We need the bearing housing for a vertical spit shaft. All heights are from the top of the steel bridge that it stands on.

- **Bridge:** 120 mm wide, bore 50, four M6 threads on a 94 mm circle.
- **Bearings:** two 6205 (25 × 52 × 15) with a 26 mm spacer between them; the lower one starts at 12. Their outer rings pass all the weight down.
- **Deck:** 2 mm sheet with a 73 mm hole, its underside at 70, to be supported there. A gasket with a 70 mm bore lies on it.
- **Seal cap:** rests at 74, with a 51.9 mm spigot and four M4 screws on a 61 mm circle.

The shaft brings 710 N down, and side loads of up to about 600 N on one bearing, mostly from the drive's torque. The housing sits below the deck, out of the wash. Yearly need: 120.

Both bearings have to line up, so they share one 52 mm bore, cut in one clamping. The lower ring stands on a ledge where the bore narrows to 42 mm. The ring's flat face, from about 46 to 50 mm across, touches some 300 mm² of that ledge. With 710 N this makes about 2.4 MPa, so aluminium 6061 is ample and quick to turn from a billet. It is anodised.

A 49.7 mm spigot centres the housing in the bridge, and a 108 × 8 mm flange takes the M6 screws.

The body is 80 mm across up to 70 mm, then steps down to 70. That shoulder carries the deck, and the neck passes through deck and gasket. The neck's wall is 9 mm, and the M4 threads sit in its middle with 2.5 mm of metal on either side.

CAD program (build123d, mm):

```python
"""Spit housing; z is measured from the floor, and the bridge's top lies at 142."""

from math import cos, radians, sin, tan
from build123d import *

UP = Vector(0, 0, 1)
CUT = Mode.SUBTRACT
PITCH = {3: 0.5, 4: 0.7, 5: 0.8, 6: 1, 8: 1.25, 12: 1.75}
CLEAR = {3: 3.4, 4: 4.5, 5: 5.5, 6: 6.6, 8: 9, 10: 11}


def at(x, y, z, out=UP):
    """A place on a face; its z axis points out of the work."""
    return Plane((x, y, z), z_dir=out).location


def circle(d, count, z, first=0, out=UP):
    """Places on a pitch circle about z."""
    angles = [radians(first + 360 * k / count) for k in range(count)]
    return [at(d / 2 * cos(a), d / 2 * sin(a), z, out) for a in angles]


DECK_Z = 214
DECK_T = 2
SEAL_T = 2
BRIDGE_TOP = 142
BRIDGE_BORE = 50
HOUSING_D, HOUSING_NECK, HOUSING_FLANGE_D, HOUSING_FLANGE_T, HOUSING_TOP = 80, 70, 108, 8, DECK_Z + SEAL_T  # the deck lies on its shoulder
SPIT_BEARING, SPIT_BEARING_Z = (25, 52, 15), (154, 195)  # 6205
SEAL_CAP_T = 5
HOUSING_SCREWS = circle(94, 4, BRIDGE_TOP + HOUSING_FLANGE_T, 45)
SEAL_CAP_SCREWS = circle(61, 4, HOUSING_TOP + SEAL_CAP_T)


def outline(plane, points):
    """A closed sketch through (u, v), or (u, v, radius) at a rounded corner."""
    corners = []
    for a, b, c in zip(points[-1:] + points[:-1], points, points[1:] + points[:1]):
        tip, r = Vector(*b[:2]), b[2] if len(b) > 2 else 0
        u, v = (Vector(*a[:2]) - tip).normalized(), (Vector(*c[:2]) - tip).normalized()
        half = radians(u.get_angle(v)) / 2
        corners.append((tip + u * r / tan(half), tip + (u + v).normalized() * (r / sin(half) - r), tip + v * r / tan(half)) if r else (tip,))
    with BuildSketch(plane) as sketch:
        with BuildLine():
            for here, there in zip(corners, corners[1:] + corners[:1]):
                if len(here) == 3:
                    ThreePointArc(*here)
                if (here[-1] - there[0]).length > 1e-6:
                    Line(here[-1], there[0])
        make_face()
    face = sketch.sketch.face()
    return face if face.normal_at().dot(plane.z_dir) > 0 else -face


def turn(profile):
    """A body of revolution about z through (diameter, z)."""
    revolve(outline(Plane.XZ, [(p[0] / 2, *p[1:]) for p in profile]), Axis.Z)


def drill(places, d, depth, start=-0.5):
    """Holes that run into the work from start to depth below each place."""
    with Locations(*[p * Pos(0, 0, -(start + depth) / 2) for p in places]):
        Cylinder(d / 2, depth - start, mode=CUT)


def tap(places, size, depth, start=-0.5):
    """Blind threads, with the tap drill three pitches deeper."""
    drill(places, size, depth, start)
    drill(places, round(size - PITCH[size], 1), depth + 3 * PITCH[size], start)


HOUSING_OUTSIDE = [(BRIDGE_BORE - 1.3, BRIDGE_TOP - 3), (BRIDGE_BORE - 0.3, BRIDGE_TOP - 2.5), (BRIDGE_BORE - 0.3, BRIDGE_TOP), (HOUSING_FLANGE_D, BRIDGE_TOP),
                   (HOUSING_FLANGE_D, BRIDGE_TOP + HOUSING_FLANGE_T), (HOUSING_D, BRIDGE_TOP + HOUSING_FLANGE_T), (HOUSING_D, DECK_Z - DECK_T),
                   (HOUSING_NECK, DECK_Z - DECK_T), (HOUSING_NECK, HOUSING_TOP)]
HOUSING_INSIDE = [(SPIT_BEARING[1] + 1, HOUSING_TOP), (SPIT_BEARING[1], HOUSING_TOP - 0.5), (SPIT_BEARING[1], SPIT_BEARING_Z[0]), (42, SPIT_BEARING_Z[0]), (42, BRIDGE_TOP - 3)]

with BuildPart() as p:
    turn(HOUSING_OUTSIDE + HOUSING_INSIDE)
    drill(HOUSING_SCREWS, CLEAR[6], HOUSING_FLANGE_T + 1)
    tap(SEAL_CAP_SCREWS, 4, SEAL_CAP_T + 9)

result = p.part
```
